Two lithium pouch cells sit in a plastic tray, and this lid closes the pack for good. The joint with the tray is z 0; the tray's rim is 38 × 80.7 mm with 3 mm corners and 1.2 mm walls. The cells reach z 8.1, and a 3.5 mm foam pad lies on them that should be squeezed by about a third, so they are held but can swell. A circuit board 33 mm wide and 1 mm thick stands upright with its front face 7 mm behind the pack's front; it reaches z 9.5 and needs holding at its ends. A socket in the front wall is 13 mm wide and 6 mm high from the joint. Ribs in the tray's corners stand 1.5 mm proud for locating. The drone's bay gives 38.6 mm of width and has its ceiling at z 12. The case must not feed a fire. We expect 50,000 packs a year.

Fire decides the material: a flame-retardant PC-ABS, the same as a tray would need so that the two weld together. Ultrasonic welding closes the pack in one stroke, and owners can't open it. Two flat faces don't weld reliably, so the lid's rim has a pointed ridge to melt into the joint, 0.4 mm high and 0.46 mm wide at its foot. It runs along the middle of the wall, and stops only at the socket and at the tray's window for the charging lamp beside it. Melted, it spreads into a film of 0.08 mm at most, which the gap over the lid can spare.

The top is at z 11.7, 0.3 mm under the bay's ceiling. With a 1.2 mm wall the inside is at z 10.5, which leaves 2.4 mm for the foam: a squeeze of 31%. The walls match the tray's 1.2 mm at the joint and lean in by 0.6° so the moulding leaves its core. The upper edge is bevelled by 0.8 mm.

A notch of 13.4 × 6.2 mm, open at the joint, lets the lid come down over the socket. At each end of the circuit board two ribs form a slot that overlaps it by 1.3 mm, so the board is held without screws. The slot is 1.3 mm wide at the joint, and the ribs' draft narrows it to 1.13 mm at the board's upper edge. A 1 mm board can be 0.1 mm thicker, and would jam in a slot of 1.2 mm, which narrows to 1.03 mm there. The ribs are 0.6 mm thick at the joint and 0.78 mm where they meet the 1.2 mm roof. Ribs as thick as the wall at the joint would reach 1.38 mm at the roof, and leave sink marks on it. Everything draws in one direction.

The model, in build123d:

```python
"""Battery lid, placed as in the drone: the joint with the tray is at z = 44, and the pack's front at y = -20.7."""

import math
from functools import cache
from build123d import *

WALL, DRAFT, LEAST_DRAFT = 1.2, 1.0, 0.6
PCB = 1.0
PLUG_X = 6.5
PACK_X, PACK_Y, PACK_Z, PACK_SPLIT = 19, (-20.7, 60), (31.7, 55.7), 44
PACK_BOARD, PACK_BOARD_Y, SOCKET_HIGH = (-16.5, 16.5, -10.5, 9.5), PACK_Y[0] + 7, 6
PACK_CORNER = 3
SLOT_PLAY, SLOT_RIB = 0.15, 0.6  # at the joint: on each side of the board, and the ribs' thickness
RIDGE_WIDE, RIDGE_HIGH, RIDGE_TIP = 0.46, 0.4, 0.04  # melts into the weld
RIDGE_GAP = (-PLUG_X - 0.4, 9.2)  # in x: at the socket, and at the tray's window for the charging lamp


def tan(degrees):
    return math.tan(math.radians(degrees))


def rect(x0, x1, y0, y1):
    return [(x0, y0), (x1, y0), (x1, y1), (x0, y1)]


def pair(*solids):
    return [s for solid in solids for s in (solid, solid.mirror(Plane.YZ))]


def corners(points, inset):
    """Each corner of a polygon whose sides have moved in by inset, with the ways in and out, and 1 if it is convex or -1."""
    flat = [Vector(p[0], p[1]) for p in points]
    turn = math.copysign(1, sum(a.cross(b).Z for a, b in zip(flat, flat[1:] + flat[:1])))
    for before, p, after in zip(flat[-1:] + flat, flat, flat[1:] + flat[:1]):
        a, b = (p - before).normalized(), (after - p).normalized()
        yield p + Vector(-a.Y - b.Y, a.X + b.X) * (turn * inset / (1 + a.dot(b))), a, b, math.copysign(1, turn * a.cross(b).Z)


def ring(points, z, inset=0.0, r=0.0):
    """A closed outline at height z. Corners have the radius r, or their own as a third number."""
    marks = []
    for given, (p, a, b, convex) in zip(points, corners(points, inset)):
        p, radius = p + Vector(0, 0, z), given[2] if len(given) > 2 else r
        if radius:
            radius, half = max(radius - convex * inset, 0.3), math.radians(a.get_angle(b)) / 2
            reach = radius * math.tan(half)
            marks.append((p - a * reach, p + (b - a).normalized() * radius * (1 / math.cos(half) - 1), p + b * reach))
        else:
            marks.append((p,))
    edges = []
    for mark, following in zip(marks, marks[1:] + marks[:1]):
        if len(mark) > 1:
            edges.append(Edge.make_three_point_arc(*mark))
        edges.append(Edge.make_line(mark[-1], following[0]))
    return Wire(edges)


def stack(*wires, on=Plane.XY):
    """A ruled loft through outlines."""
    return Solid.make_loft([on * wire for wire in wires], ruled=True)


def prism(points, z0, z1, inset=0.0, r=0.0, draft=DRAFT, on=Plane.XY):
    """An outline extruded from z0 to z1, narrowing by the draft as it goes."""
    return stack(ring(points, z0, inset, r), ring(points, z1, inset + abs(z1 - z0) * tan(draft), r), on=on)


def block(x0, x1, y0, y1, z0, z1, r=0.0, draft=0.0):
    return prism(rect(x0, x1, y0, y1), z0, z1, r=r, draft=draft)


def pack_form(side, inset=0.0):
    """The tray (-1) or the lid (1), drafted from the weld between them."""
    far = PACK_Z[side > 0] - side * inset
    outline, lean = rect(-PACK_X, PACK_X, *PACK_Y), abs(far - PACK_SPLIT) * tan(LEAST_DRAFT)
    levels = (PACK_SPLIT - side * inset / 4, 0), (far - side * 0.8, lean), (far, lean + 0.8)
    return stack(*[ring(outline, z, inset + more, PACK_CORNER) for z, more in levels])


def board_slots(side):
    """Ribs on both sides of the battery board's ends."""
    ys = (PACK_BOARD_Y - SLOT_PLAY - SLOT_RIB, PACK_BOARD_Y + PCB + SLOT_PLAY)
    return pair(*[block(PACK_BOARD[1] - 1.3, PACK_X - 0.6, y, y + SLOT_RIB, PACK_SPLIT, PACK_Z[side > 0] - side * 0.9, draft=-LEAST_DRAFT / 1.2) for y in ys])


def socket_notch():
    return block(-PLUG_X - 0.2, PLUG_X + 0.2, PACK_Y[0] - 1, PACK_Y[0] + 3, PACK_SPLIT, PACK_SPLIT + SOCKET_HIGH + 0.2, draft=LEAST_DRAFT)


def ridge_flank(way):
    """What lies within the weld ridge's outer (-1) or inner (1) flank, from its tip to just inside the rim."""
    outline = rect(-PACK_X, PACK_X, *PACK_Y)
    levels = (PACK_SPLIT - RIDGE_HIGH, RIDGE_TIP / 2), (PACK_SPLIT + 0.1, RIDGE_WIDE / 2 + 0.05)
    return stack(*[ring(outline, z, WALL / 2 + way * half, PACK_CORNER) for z, half in levels])


@cache
def make_battery_lid():
    with BuildPart() as ridge:
        add(ridge_flank(-1))
        add([ridge_flank(1), block(*RIDGE_GAP, PACK_Y[0] - 1, PACK_Y[0] + 3, PACK_SPLIT - 1, PACK_SPLIT + 1)], mode=Mode.SUBTRACT)
    with BuildPart() as lid:
        add(pack_form(1))
        add([pack_form(1, WALL), socket_notch()], mode=Mode.SUBTRACT)
        add(board_slots(1))
        add(ridge.part)
    return lid.part


result = make_battery_lid()
```
